A toothed wheel is needed to turn the spline nut of a robot's tool shaft, at up to 333 rpm and 5 N m, about a vertical axis. It bolts on the nut's upper face, which has a Ø24 pilot 3 mm high and six M4 threads, 8 mm deep, on a 32 mm circle.

An HTD 3M belt, 15 mm wide, comes from a 26-tooth pulley that guides it on both edges; the ratio must be 3:1. The belt's middle runs 10.25 mm above the nut's face. Casting pillars leave a clear circle of Ø82, and there is 30 mm of height above the face. The make is 400 robots a year, one wheel in each.

Three times 26 gives 78 teeth, and at 3 mm pitch a tip diameter of 73.7 mm. At 5 N m the belt pulls 134 N. I turn the body from 6061 and hob the teeth.

The wheel is 19 mm high. Its lowest 2 mm are a Ø64 spigot, smaller than the tooth roots, so the hob runs clear through. An Ø80 sheet flange fits on this spigot, and the spigot's edge is staked over to hold it. It keeps the belt from sinking, and still passes the pillars. The small pulley guides the upper edge, so no second flange is needed here.

A 6 mm web carries the Ø24 bore and six 4.5 mm holes. Above it the wheel is hollowed to Ø62, which gives the screw heads room and takes weight off a fast axis. The rim keeps 4.6 mm under the teeth.

CAD program (FreeCAD, mm):

```python
"""Roll pulley."""

import math
import FreeCAD as App
import Part
from FreeCAD import Vector

LEAD_IN = 0.5
THREAD = {3: (0.5, 2.5, 3.4), 4: (0.7, 3.3, 4.5), 5: (0.8, 4.2, 5.5), 6: (1, 5, 6.6), 8: (1.25, 6.8, 9)}


def polar(r, angle, z=0):
    return Vector(r * math.cos(math.radians(angle)), r * math.sin(math.radians(angle)), z)


def circle_of(count, pcd, start=0):
    return tuple(polar(pcd / 2, start + 360 * k / count) for k in range(count))


def clear(d):
    return THREAD[d][2]


BELT_PITCH = 3
BELT_LAND = 0.38
GROOVE_R, GROOVE_DEPTH, GROOVE_TIP_R = 0.9, 1.23, 0.3  # the HTD 3M groove, which the belt's tooth fills from flank to flank
ROLL_BELT = (78, 26, 120)


def pitch_r(teeth):
    return teeth * BELT_PITCH / (2 * math.pi)


NUT_FACE_PCD = 32
NUT_PILOT = 24
NUT_FACE_SCREWS = circle_of(6, NUT_FACE_PCD, 30)
PULLEY_FLANGE_T = 1.21
SPIGOT_H = 2
STAKE_W = 0.5
STAKE_DEPTH = 0.6
LARGE_FLANGE = (80, 64)
ROLL_PULLEY_H = 19
ROLL_DISH_D = 62
PULLEY_WEB = 6


def revolved(outside, inside):
    """A turned shape from its outer and inner outline, each (r, z) with z rising."""
    points = [Vector(r, 0, z) for r, z in [*outside, *inside[::-1]]]
    section = Part.Face(Part.makePolygon(points + points[:1]))
    return section.revolve(Vector(0, 0, 0), Vector(0, 0, 1), 360)


def steps(*runs, inside=False, edge=LEAD_IN):
    """An outline (r, z) from runs (diameter, from z, to z) with z rising; edges that stand out are chamfered."""
    way, points = (-1 if inside else 1), []
    for k, (d, z0, z1) in enumerate(runs):
        r = d / 2
        proud = [not 0 <= n < len(runs) or way * (d - runs[n][0]) > 2 * edge for n in (k - 1, k + 1)]
        points += [(r - way * edge, z0), (r, z0 + edge)] if proud[0] else [(r, z0)]
        points += [(r, z1 - edge), (r - way * edge, z1)] if proud[1] else [(r, z1)]
    return points


def tip_d(teeth):
    return round(2 * (pitch_r(teeth) - BELT_LAND), 2)


def root_d(teeth):
    return tip_d(teeth) - 2 * GROOVE_DEPTH


def toothed(teeth, z=0):
    """The plan of an HTD 3M wheel."""
    tip_r = tip_d(teeth) / 2
    groove_at = root_d(teeth) / 2 + GROOVE_R
    round_at = tip_r - GROOVE_TIP_R
    reach = GROOVE_R + GROOVE_TIP_R
    # angle from a groove's middle to the centre of its rounded tip
    half = math.degrees(math.acos((groove_at**2 + round_at**2 - reach**2) / (2 * groove_at * round_at)))
    pitch = 360 / teeth

    edges = []
    for k in range(teeth):
        a = k * pitch
        groove = polar(groove_at, a, z)
        flanks, middles = [], []
        for angle in (a - half, a + half):
            centre = polar(round_at, angle, z)
            inward = (groove - centre).normalize()
            flanks.append(centre + inward * GROOVE_TIP_R)
            middles.append(centre + (inward + polar(1, angle)).normalize() * GROOVE_TIP_R)
        start, end = polar(tip_r, a - half, z), polar(tip_r, a + half, z)
        edges += [
            Part.Arc(start, middles[0], flanks[0]).toShape(),
            Part.Arc(flanks[0], polar(groove_at - GROOVE_R, a, z), flanks[1]).toShape(),
            Part.Arc(flanks[1], middles[1], end).toShape(),
            Part.Arc(end, polar(tip_r, a + pitch / 2, z), polar(tip_r, a + pitch - half, z)).toShape(),
        ]
    return Part.Face(Part.Wire(edges))


def stake(body, flange, z0=0):
    """A ring punch sinks a groove in the spigot's end, and turns its edge over the flange."""
    r, seat = flange[1] / 2, z0 + SPIGOT_H - PULLEY_FLANGE_T
    lip = revolved([(r, z0), (r + STAKE_W, (z0 + seat) / 2), (r + STAKE_W, seat)], [(r, seat)])
    punch = revolved([(r - STAKE_W / 2, z0), (r - 1.5 * STAKE_W, z0 + STAKE_DEPTH)], [(r - 2.5 * STAKE_W, z0)])
    return body.fuse(lip).removeSplitter().cut(punch)


staked = True

rim = toothed(ROLL_BELT[0], SPIGOT_H).extrude(Vector(0, 0, ROLL_PULLEY_H - SPIGOT_H))
spigot = Part.makeCylinder(LARGE_FLANGE[1] / 2, SPIGOT_H)
inside = steps((NUT_PILOT, 0, PULLEY_WEB), (ROLL_DISH_D, PULLEY_WEB, ROLL_PULLEY_H), inside=True)
pulley = rim.fuse(spigot).cut(revolved(inside, [(0, 0), (0, ROLL_PULLEY_H)]))
pulley = pulley.cut([Part.makeCylinder(clear(4) / 2, PULLEY_WEB, p) for p in NUT_FACE_SCREWS])
if staked:
    pulley = stake(pulley, LARGE_FLANGE)

result = pulley.removeSplitter()
Part.show(result)
```
